Technicians grip this piece to pull a fibre connector from its port, with up to 20 N, and it also has to ease the bend of the 2.0 mm cable where it leaves, when the cable is tugged sideways either way or up and down. It fixes to a rigid tail whose 5.4 mm shoulder is the datum: 3.8 across to 1.7 behind, then a 4.5 bead with a square front face, tapering to 3.6 at 3.2; a 2.5 skin covers the cable up to 4.0 behind. It slides 5 mm back along the cable with the tail, may reach 32 mm behind the shoulder, and must be V-0, at 1,000,000 a year.

One piece has to grip like a handle and bend like a spring, so I mould it in a hard V-0 elastomer of about 50 Shore D. It can stretch over the bead in assembly, and its inner groove strips off the core pin.

The socket copies the tail. The bead's square face offers 4.6 mm², so 20 N presses it at 4.4 MPa. Outside, the boot continues the 5.4 mm shoulder and narrows to 4.2 mm at its end, 20.5 mm back. The bore tapers from 2.9 to 2.3 mm, clear of skin and cable, so it slides freely.

Six pairs of slots, 0.5 mm wide and 2.4 mm apart, each square to the last, let it bend in both planes. Each pair leaves two webs 1.6 mm wide. At the last, thinnest pair they total about 3.3 mm², so the full pull gives roughly 6 MPa. The bore's rear edge is rounded by 0.5 mm, because a tugged cable bends over it and a sharp edge would dig into the jacket. The outer rear edge is rounded by only 0.4 mm, so that both fit in the 0.95 mm wall; at 0.8 mm the two would need 1.3 mm.

CAD program (FreeCAD, mm):

```python
"""Boot, drawn along y, which runs to the rear; the tail's shoulder, the brief's datum, is at y = 46."""

import FreeCAD as App
import Part
from FreeCAD import Vector

PLAY = 0.1  # a side: the tail's end is this much smaller than its neck, and the boot's bore starts this much wider than the tail's
SHELL_BACK = 46
SHELL_BACK_D = 5.4
SPIGOT_D = 3.8
SPIGOT_BORE = 2.7
SPIGOT_L = 3.2
BEAD_D = 4.5
BEAD_L = 1.5
BEAD_LAND = 0.3
BOOT_BACK, BOOT_BACK_D, BOOT_BORE, BOOT_R = 66.5, 4.2, 2.3, 0.4
BOOT_BORE_R = 0.5  # a tugged cable bends over this edge; both rounds share the rear wall
SLOTS, SLOT_W, SLOT_FIRST, SLOT_PITCH, SLOT_WEB = 6, 0.5, 51, 2.4, 1.6  # bending slots
SPIGOT_BACK = SHELL_BACK + SPIGOT_L
AXIS = Vector(0, 1, 0)


def spigot_outline():
    """The barbed tail of the shell, and the socket of the boot."""
    bead = SPIGOT_BACK - BEAD_L
    return [(SPIGOT_D / 2, SHELL_BACK), (SPIGOT_D / 2, bead), (BEAD_D / 2, bead), (BEAD_D / 2, bead + BEAD_LAND), (SPIGOT_D / 2 - PLAY, SPIGOT_BACK)]


def boot_bore():
    return [*spigot_outline(), (SPIGOT_BORE / 2 + PLAY, SPIGOT_BACK), (BOOT_BORE / 2, BOOT_BACK)]


def round_edges(shape, diameter):
    """The circular edges of this diameter."""
    return [e for e in shape.Edges if isinstance(e.Curve, Part.Circle) and abs(e.Curve.Radius - diameter / 2) < 1e-6]


outline = [*boot_bore(), (BOOT_BACK_D / 2, BOOT_BACK), (SHELL_BACK_D / 2, SHELL_BACK)]
points = [Vector(x, y, 0) for x, y in outline]
profile = Part.Face(Part.makePolygon(points + points[:1]))
boot = profile.revolve(Vector(0, 0, 0), AXIS, 360)
boot = boot.makeFillet(BOOT_R, round_edges(boot, BOOT_BACK_D))
boot = boot.makeFillet(BOOT_BORE_R, round_edges(boot, BOOT_BORE))

# Pairs of slots, each square to the last, let it bend both ways
for k in range(SLOTS):
    y = SLOT_FIRST + k * SLOT_PITCH
    web = Part.makeBox(SLOT_WEB, SLOT_W, 3 * SHELL_BACK_D, Vector(-SLOT_WEB / 2, y, -1.5 * SHELL_BACK_D))
    web.rotate(Vector(0, 0, 0), AXIS, 90 * k)
    slots = Part.makeCylinder(SHELL_BACK_D, SLOT_W, Vector(0, y, 0), AXIS).cut(web)
    boot = boot.cut(slots)

result = boot
Part.show(result)
```
